Two upright steel walls, each 2 mm thick, form the sides of an open-topped robot hull, and near the nose their upper edges must be held exactly 192 mm apart, inside face to inside face. Each wall has a 4.5 mm hole for this, reached from outside; measured from the hole's axis, the wall ends 5 mm above and the closed lid's underside lies 7 mm above. Along each wall a soft foam seal hangs from the lid to 4 mm above the axis, and reaches 3 mm inward from the wall. If the robot is lifted by one side, up to 130 N pushes or pulls along the line between the holes. The place is damp at times, and 300 pieces are needed a year.

A plain round bar does this, pulled against both walls by an M4 screw at each end. It is 8 mm 6061-T6 bar at its drawn diameter, so the lathe only faces, chamfers and taps the two ends. The length between the faces, 192 mm, is the size that matters.

The load does not decide the diameter: an 8 mm bar of this length buckles only at about 3,700 N, against 130 N. The thread does, since M4 in 8 mm leaves 2 mm of wall all round. The bar's top then lies 4 mm above the holes' axis, 3 mm under the lid, and just touches the foam seal at each end; a thicker bar would press into it.

The threads are 10.5 mm deep in 13 mm drillings, so a 10 mm screw, which enters 8 mm through the wall, cannot bottom before it clamps.

The model, in OpenSCAD:

```openscad
// Tie bar.

$fn = 96;

SHEET = 2;
HULL_HALF = 98;
HULL_INSIDE = HULL_HALF - SHEET;
TIE_BAR_D = 8;
TIE_BAR_THREAD = 10.5;
TIE_BAR_DRILL = 13;
TAP_DRILL = [[3, 2.5], [4, 3.3], [5, 4.2]];  // [thread size, drill diameter]
EDGE = 0.3;  // lead-in on turned pieces
eps = 0.01;

// A blind tapped hole down from z = 0, with the drill's point.
module tapped_hole(size, thread, drill) {
    core = lookup(size, TAP_DRILL) / 2;
    rotate_extrude()
        polygon([
            [0, eps],
            [0, -drill - 0.6 * core],
            [core, -drill],
            [core, -thread],
            [size / 2, -thread],
            [size / 2, eps]
        ]);
}

// A cylinder centred on the origin, with both end edges chamfered.
module turned_bar(r, half, edge) {
    rotate_extrude()
        polygon([
            [0, -half],
            [r - edge, -half],
            [r, -half + edge],
            [r, half - edge],
            [r - edge, half],
            [0, half]
        ]);
}

difference() {
    turned_bar(TIE_BAR_D / 2, HULL_INSIDE, EDGE);
    for (turn = [0, 180])
        rotate([turn, 0, 0])
            translate([0, 0, HULL_INSIDE])
                tapped_hole(4, TIE_BAR_THREAD, TIE_BAR_DRILL);
}
```
